We need a pin on which a steel fork tilts ±45° over the hub of a universal joint, at both ends of every leg of a motion platform: 360 a year.

All positions are from the joint's centre along the pin. Two lined bushes with a 25 mm bore sit in the hub, from 10 to 31.5 on either side. The fork's ears reach from 31.55 to 52 on either side; one is bored 25, the other 20, both with a 0.8 mm chamfer at the outer edge. An M20 × 1 lock nut, 32 across and 12 high, goes on outside the ear with the smaller bore.

The pin must stay put in the fork and turn in the bushes. It must not pull the ears together on to the hub. The load is up to 20.4 kN across the pin, reversing, with small swings for hours on end. Fitters draw the pin out from one side with hand tools.

Clamping across both ears would squeeze the hub, so only one ear is clamped. The pin steps from 25 to 20 mm at 31.55 mm from the centre, and the nut pulls the 20 mm ear against that step. At the other end the 36 mm head stops 0.5 mm short of its ear, which floats.

With half the load at each side, the 20 mm section sees 10.2 kN / 313 mm² = 33 MPa in shear. Between the bushes the bending moment is about 10.2 kN × 21 mm = 214 N m, or 140 MPa in the 25 mm shank. That suits 42CrMo4.

The step is the weak spot. There the 20 mm section bends under about 10.2 kN × 10.2 mm = 104 N m, or 133 MPa, and reversing loads can crack a sharp corner. So the corner has a radius of 0.8 mm. It keeps the peak stress to about twice the 133 MPa, which quenched and tempered 42CrMo4 bears.

A sharp-edged bore would ride on that radius and stop about 0.6 mm short of the step. We therefore ask the fork's designer for a 1 mm chamfer on the inner edge of the ear's 20 mm bore. That leaves the ear a seat 1 mm wide on the step, or 71 mm². A pull of 15 kN from the nut presses it with about 210 MPa, which both steels bear.

The pin is turned; its shank is then ground to 24.97 mm to run in the lined bushes. The head is 6 mm thick with two flats 30 mm across, so a spanner can hold it while the nut is tightened. The thread ends in a relief that reaches 3 mm into the clamped ear, so the nut can run home.

CAD program (CadQuery, mm):

```python
"""Fork pin."""

import cadquery as cq

LEAD_IN = 0.8  # chamfer on the head's rim and the threaded end
CROSS_FLATS = 60
PIN_D, PIN_PLAY, PIN_STEP_D, PIN_THREAD = 25, 0.03, 20, 13  # the nut clamps one ear against the pin's step, the other ear floats
PIN_HEAD_D, PIN_HEAD_T, PIN_HEAD_GAP, PIN_FLATS, PIN_ROOT = 36, 6, 0.5, 30, 0.7
PIN_STEP_R = 0.8  # in the step's corner, against cracks; the ear's bore needs a 1 mm chamfer to clear it
PIN_BUSH_WALL = 1.5
FORK_W = 104
FORK_GAP = CROSS_FLATS + 2 * PIN_BUSH_WALL + 0.1
RELIEF_W = 4  # thread reliefs


def flats(across, d, h, z):
    """Two spanner flats on a round of that diameter, h down from the face at z."""
    return (
        cq.Workplane("XY", origin=(0, 0, z))
        .pushPoints([(0, s * (across + d) / 2) for s in (-1, 1)])
        .rect(d, d)
        .extrude(-h)
    )


def turned(*outline):
    """Half a section, as (diameter, z), revolved about z."""
    return (
        cq.Workplane("XZ")
        .polyline([(d / 2, z) for d, z in outline])
        .close()
        .revolve(360, (0, 0), (0, 1))
    )


PIN_HEAD_Z, PIN_STEP_Z, PIN_THREAD_Z, PIN_TIP_Z = FORK_W / 2 + PIN_HEAD_GAP, -FORK_GAP / 2, -FORK_W / 2 - 1, -FORK_W / 2 - PIN_THREAD

c, d, step, root, crown = LEAD_IN, PIN_D - PIN_PLAY, PIN_STEP_D - PIN_PLAY, PIN_STEP_D - 1.6, PIN_HEAD_Z + PIN_HEAD_T
pin = turned(
    (0, crown), (PIN_HEAD_D - 2 * c, crown), (PIN_HEAD_D, crown - c), (PIN_HEAD_D, PIN_HEAD_Z),
    (d + 2 * PIN_ROOT, PIN_HEAD_Z), (d, PIN_HEAD_Z - PIN_ROOT),
    (d, PIN_STEP_Z + 0.5), (d - 1, PIN_STEP_Z), (step, PIN_STEP_Z),
    (step, PIN_THREAD_Z + RELIEF_W), (root, PIN_THREAD_Z + RELIEF_W), (root, PIN_THREAD_Z), (step, PIN_THREAD_Z),
    (step, PIN_TIP_Z + c), (step - 2 * c, PIN_TIP_Z), (0, PIN_TIP_Z),
)
pin = (
    pin.edges("%CIRCLE")
    .edges(cq.selectors.BoxSelector((-d, -d, PIN_STEP_Z - 0.1), (d, d, PIN_STEP_Z + 0.1)))
    .edges(cq.selectors.RadiusNthSelector(0))  # the inner one is the corner
    .fillet(PIN_STEP_R)
)
pin = pin.cut(flats(PIN_FLATS, PIN_HEAD_D, PIN_HEAD_T, crown))

result = pin
```
